- Base of a 484 N indoor robot; closes its body (inside 357.6×537.6) from below. 300 a year.
- Datum: body centre, x right, y forward, mm.
- Castors: M12 stems (±140,±197), up to some 240 N each.
- Wheels: |x|>124, y −62…78. Their 21 mm bushes slide through at (±104,−37/53).
- M6: spring bridges (±104,−71/87), housings (±68,−96),(±160,−96/112), posts (±68,112),(±130,−150).
- Shell lugs: M4, floating 2, (±164,−130/135).
- Battery drawer: 107 wide, y −172…174. Its hangers: 24 wide, |x|<60.5, y 72/−66, M4 at x ±73, 6 either side.
- Other M4: (±147,−78/94),(±81,−235/−190),(±97,−149/−109),(±52,186/226).
- M3: (72,−45/−9),(134,−104),(114,−122),(−114,−104),(−134,−122).
- 16 mm grommets (±70,8),(0,−234); 22 mm switch (105,−245); M4 earth stud (−125,−230).
- Magnetic air filters 48×82 (±82,195).
- On the shell's rear wall: charging contact block, |x|<59, to y −260, its foot level with the plate; range probes, |x|<28, to y −254, which pass down through the plate at assembly.

Nearly everything bolts to this plate, so it is flat: one laser-cut blank of S235, 352 × 532 × 4, which leaves 2.8 mm to the body all round. The outline and large openings need no tool.

Four millimetres gives an M4 thread nearly six turns, so small units screw straight into the plate. M6 joints get holes for clinch nuts, and castors and posts plain clearance holes. The tapped holes are drilled and tapped in a jig after cutting.

The openings follow what moves. The bushes pass through 24 mm holes. The wheel notches start at x 121 and the battery bay is 110 wide, with wider slots where the hangers drop through. Lug holes of 8 mm let M4 screws float. The rear notch allows the shell those 2 mm: it is 124 wide, so the contact block, 118 wide, has 3 mm at each side. In a notch of 120 the block would meet the plate after 1 mm. The air inlets are 36 × 70, so a steel rim 6 mm wide is left for each magnetic filter.

Steel also puts nearly 4 kg at the bottom of the robot. Powder coat keeps rust off, with threads and the earth point masked.

The model, in CadQuery:

```python
"""Chassis plate."""

import cadquery as cq

CLEAR = {3: 3.4, 4: 4.5, 5: 5.5, 6: 6.6, 8: 9, 12: 13}  # clearance holes, ISO 273
CLINCH_HOLE = {3: 4.2, 4: 5.4, 5: 6.4, 6: 8.7, 8: 10.5}  # for self-clinching nuts


def grid(x, y, about=(0, 0)):
    """Four places at plus and minus x and y."""
    return [(about[0] + i * x, about[1] + j * y) for i in (1, -1) for j in (1, -1)]


def pair(x, *ys):
    """Places on the right and on the left."""
    return [(i * x, y) for y in ys for i in (1, -1)]


def shifted(points, by):
    return [(x + by[0], y + by[1]) for x, y in points]


LIDAR_Y = 206
POWER_HOLE = 22.4
PLATE = 4
CHASSIS_W, CHASSIS_L, CHASSIS_CORNERS = 352, 532, (16, 3)  # it closes the shell from below; radii at the front and the rear
TAB_NOTCH = (124, 16)  # the probes and the contact block pass here; the block floats 2 each way with the shell
AIR_INLETS = pair(82, 195)
AIR_INLET = (36, 70)
CHASSIS_EARTH = (-125, -230)
RELEASE_AT = (105, -245)  # the switch that frees the brakes faces the floor, under the power button and of its size
LUG_X = 164
LUGS_AT = pair(LUG_X, -130, 135)
LUG_HOLE = 8
BOX_SCREWS = pair(81, -235, -190)
AXLE_Y = 8
WHEEL_X = 147
HOUSING_HALF = 92
HOUSING_SCREWS = [(x, j * 104) for x in (68, 160) for j in (1, -1)]
WHEEL_NOTCH_X, WHEEL_NOTCH_HALF = 121, 73
ARCH_SCREWS = [(WHEEL_X, 86), (WHEEL_X, -86)]
GUIDE_X = 104
GUIDE_Y = 45
GUIDE_HOLE = 24
BRIDGE_SCREW_Y = 79
MOTOR_GROMMETS, CHASSIS_GROMMET = pair(70, AXLE_Y), (16, 12, 20)  # hole, bore and flange; the plugs pass
CASTORS = grid(140, 197)
BATTERY_L = 272
TRAY_HALF = 53.5
TRAY_PLAY = 1
TRAY_FRONT, TRAY_WAY = AXLE_Y + HOUSING_HALF, TRAY_HALF + TRAY_PLAY  # its ears stop on the housings' front walls
TRAY_PINS = [(72, 90), (-66, 74)]
HANGER_T = 3
HANGER_W = 24
HANGER_SCREWS = [(73, 6), (73, -6)]
BATTERY_REAR = TRAY_FRONT - BATTERY_L
BAY_W, BAY_REAR, BAY_FRONT = 110, BATTERY_REAR - 2, 176
DRIVER_AT = (0, -129)
STAND_SCREWS = grid(97, 20)
RESISTORS = pair(124, -113)
RESISTOR_HOLES = [(10, 9), (-10, -9)]
RESISTOR_SCREWS = [p for at in RESISTORS for p in shifted(RESISTOR_HOLES, at)]
GYRO_AT, GYRO_HOLES = (72, -27), [(0, 18), (0, -18)]
BRACKET_SCREWS = grid(52, 20)
PROBE_GROMMET = (0, -234)
POSTS = [*pair(HOUSING_SCREWS[0][0], AXLE_Y + HOUSING_SCREWS[0][1]), *pair(130, -150)]


def openings(width, length, radius, at):
    """Cutters for openings with rounded corners."""
    return cq.Workplane("XY").pushPoints(at).rect(width, length).extrude(PLATE).edges("|Z").fillet(radius)


def on_both_drives(points):
    """Places of the right drive unit, and of the left one, which is the same turned round."""
    return [(i * x, AXLE_Y + i * y) for i in (1, -1) for x, y in points]


HOUSING_BOLTS = [p for p in on_both_drives(HOUSING_SCREWS) if p not in POSTS]
BRIDGE_BOLTS = on_both_drives([(GUIDE_X, BRIDGE_SCREW_Y), (GUIDE_X, -BRIDGE_SCREW_Y)])
GUIDES = on_both_drives([(GUIDE_X, GUIDE_Y), (GUIDE_X, -GUIDE_Y)])
ARCH_BOLTS, STAND_BOLTS = on_both_drives(ARCH_SCREWS), shifted(STAND_SCREWS, DRIVER_AT)
HANGER_BOLTS = [p for y, _ in TRAY_PINS for x, dy in HANGER_SCREWS for p in pair(x, y + dy)]
CHASSIS_TAPS = {3: shifted(GYRO_HOLES, GYRO_AT) + RESISTOR_SCREWS, 4: HANGER_BOLTS + ARCH_BOLTS + BOX_SCREWS + STAND_BOLTS + shifted(BRACKET_SCREWS, (0, LIDAR_Y))}

plate = (
    cq.Workplane("XY")
    .rect(CHASSIS_W, CHASSIS_L)
    .extrude(PLATE)
    .edges("|Z and >Y")
    .fillet(CHASSIS_CORNERS[0])
    .edges("|Z and <Y")
    .fillet(CHASSIS_CORNERS[1])
    .cut(openings(TAB_NOTCH[0], 2 * TAB_NOTCH[1], 3, [(0, -CHASSIS_L / 2)]))
    .cut(openings(CHASSIS_W - 2 * WHEEL_NOTCH_X, 2 * WHEEL_NOTCH_HALF, 4, pair(CHASSIS_W / 2, AXLE_Y)))
    .cut(openings(BAY_W, BAY_FRONT - BAY_REAR, 4, [(0, (BAY_FRONT + BAY_REAR) / 2)]))
    .cut(openings(2 * (TRAY_WAY + 2 * HANGER_T) + 1, HANGER_W + 3, 2, [(0, y) for y, _ in TRAY_PINS]))  # the hangers pass here
    .cut(openings(*AIR_INLET, 10, AIR_INLETS))
)
for d, at in ((CLEAR[12], CASTORS), (GUIDE_HOLE, GUIDES), (CLEAR[6], POSTS), (LUG_HOLE, LUGS_AT), (CLINCH_HOLE[6], HOUSING_BOLTS + BRIDGE_BOLTS),
              (4, [CHASSIS_EARTH]), (POWER_HOLE, [RELEASE_AT]), (CHASSIS_GROMMET[0], [*MOTOR_GROMMETS, PROBE_GROMMET]), *CHASSIS_TAPS.items()):
    plate = plate.pushPoints(at).circle(d / 2).cutBlind(PLATE)

result = plate
```
